- Clear window in the nose of a toy quadcopter. It spreads the light of one white lamp so that the pilot can see which end is the front.
- Datum: the hull's foremost point, on its centre line and at the seam between its two shells.
- The window is cut in the upper shell, upward from the seam. Half its outline, as distance from centre and height: (0, 3.3), (5.1, 3.3), (12.1, 5), (14.9, 5), (17.6, 2.9), (17.6, 0).
- The hull's skin sweeps back 2 mm at the window's ends. Its wall is 1 mm thick.
- Below the seam, two ribs in the lower shell stand 9 mm each side of centre, with front faces 3.5 mm behind the datum.
- On the centre line, the lower shell's inner face lies 1 mm behind the datum at the seam, and 1.3 mm behind it 1.6 mm lower.
- A third rib in the lower shell, 4 mm wide and on the centre line, stands 8.5 mm behind the datum, 0.2 mm behind the lamp's back. It rises 0.7 mm above the seam.
- Lamp: 3 mm LED, axis 1 mm above the seam, tip 3.1 mm and collar face 7.3 mm behind the datum.
- No glue. Light knocks only. 50,000 a year.

The lens must fill the window, hold the lamp and stay put without glue. I mould it in clear polycarbonate, which survives knocks that would crack acrylic.

The strip is 35 mm wide and 2.4 mm thick, with 0.1 mm of play to the window. Its front follows the nose in a curve that sweeps back 1.7 mm, and stands 0.2 mm proud at the middle of the seam. The nose leans back above that, so the strip's top edge there is 0.7 mm proud.

A flange 24 mm wide and 1.6 mm thick reaches 1.6 mm below the seam. It drops between the lower shell's wall and the two ribs, and the upper shell then closes over the strip. The flange has 0.1 mm free in front of it and a little behind, so the lens can't come out and has under 0.2 mm of play. A flange 1.3 mm thick would have 0.4 mm free in front, and the lens could rattle by about 0.5 mm.

A socket on the back, 5.1 mm across with a 3.1 mm bore, takes the LED up to its collar. That keeps the lamp on axis. The bore is a slip fit, so it is the third rib that keeps the lamp from backing out.

Two shallow grooves, 1 mm wide and 5 mm from centre, divide the strip into a middle bar and two side lamps. Socket and grooves both lie along the draw, so the mould needs no slides.

A strip with a plain smooth front wouldn't spread the light to its side lamps. Light that enters polycarbonate through the bore's flat end runs within 39 degrees of the axis. Over the 3.2 mm to the front it strays 2.6 mm at most, so it would leave within 4.2 mm of centre and the side lamps would stay dark. The strip's front therefore has a polished upright V-groove on the centre line, 2 mm wide and 1 mm deep. Light along the lamp's axis meets its flanks at 45 degrees, past the 39 at which polycarbonate reflects it all, so much of the beam turns sideways along the strip and the rest goes on through the middle bar.

The turned light runs straight while the strip sweeps back, so it meets the strip's front, at most 13.4 mm from centre, and would mostly miss a texture on the back. I therefore give the fronts of the two side lamps a matt spark-eroded texture of about Ra 3 µm, which scatters that light. The back stays polished, and returns much of what is scattered inward. The first mouldings must show whether the side lamps are bright enough.

CAD program (build123d, mm):

```python
"""Nose lens. z = 0 is the seam and the nose points to -y; the brief's datum lies at (0, -57, 0)."""

import math
from build123d import *

FINE_DRAFT = 0.6  # ribs, bosses and bores
SLIP = 0.2
NOSE_STRIP = [(0, 0), (17.5, 0), (17.5, 2.8), (14.8, 4.9), (12, 4.9), (5, 3.2), (0, 3.2)]
NOSE_FRONT, NOSE_BACK, NOSE_SWEEP, NOSE_LED_Z, NOSE_FLANGE_DROP = -57.2, -54, 1.7, 1, 1.6


def lean(height, angle=FINE_DRAFT):
    return abs(height) * math.tan(math.radians(angle))


def post(d, root, tip, mode=Mode.ADD, angle=FINE_DRAFT):
    """A drafted round along z, d across at its tip and wider at its root: a boss, or a cored hole."""
    radii = (d / 2 + lean(tip - root, angle), d / 2)
    with Locations((0, 0, (root + tip) / 2)):
        return Cone(*(radii if root < tip else radii[::-1]), abs(tip - root), mode=mode)


def mirrored(half):
    return [*half, *((-x, y) for x, y in reversed(half) if x)]


def nose_y(x, front):
    return front + NOSE_SWEEP * (x / NOSE_STRIP[1][0]) ** 2


edge, drop = NOSE_STRIP[1][0], NOSE_FLANGE_DROP
with BuildPart() as lens:
    with BuildSketch(Plane.XZ.offset(-NOSE_BACK - 3)):
        Polygon(*mirrored(NOSE_STRIP), align=None)
    extrude(amount=8)
    with BuildSketch(Plane.XY.offset(-1)):
        with BuildLine():
            front = ThreePointArc(*((x, nose_y(x, NOSE_FRONT)) for x in (-edge - 1, 0, edge + 1)))
            back = ThreePointArc(*((x, nose_y(x, NOSE_BACK - 0.8)) for x in (-edge - 1, 0, edge + 1)))
            Line(front @ 0, back @ 0)
            Line(front @ 1, back @ 1)
        make_face()
    extrude(amount=8, dir=(0, 0, 1), mode=Mode.INTERSECT)
    with BuildSketch(Plane.XZ.offset(-NOSE_FRONT + 1)):  # grooves that part the two lamps from the middle bar
        with Locations((-NOSE_STRIP[5][0], 2), (NOSE_STRIP[5][0], 2)):
            Rectangle(1, 6)
    extrude(amount=-1.5, mode=Mode.SUBTRACT)
    with BuildSketch(Plane.XY.offset(-1)):  # a polished V-groove turns the lamp's light along the strip, to the side lamps' matt fronts
        Polygon((-1.5, NOSE_FRONT - 0.5), (1.5, NOSE_FRONT - 0.5), (0, NOSE_FRONT + 1), align=None)
    extrude(amount=8, dir=(0, 0, 1), mode=Mode.SUBTRACT)
    # Flange behind the lower shell's rim and the lamp's socket
    with BuildSketch(Plane.XY.offset(-drop)):
        with BuildLine():
            front = ThreePointArc(*((x, nose_y(x, NOSE_BACK - 1.6)) for x in (-12, 0, 12)))
            back = ThreePointArc(*((x, nose_y(x, NOSE_BACK)) for x in (-12, 0, 12)))
            Line(front @ 0, back @ 0)
            Line(front @ 1, back @ 1)
        make_face()
    extrude(amount=drop + 1, dir=(0, 0, 1))
    with Locations(Location((0, NOSE_BACK, NOSE_LED_Z), (-90, 0, 0))):
        post(5.1, -0.9, 4.3)
        post(3 + SLIP / 2, 4.4, 0, Mode.SUBTRACT, 0.5)

result = lens.part
```
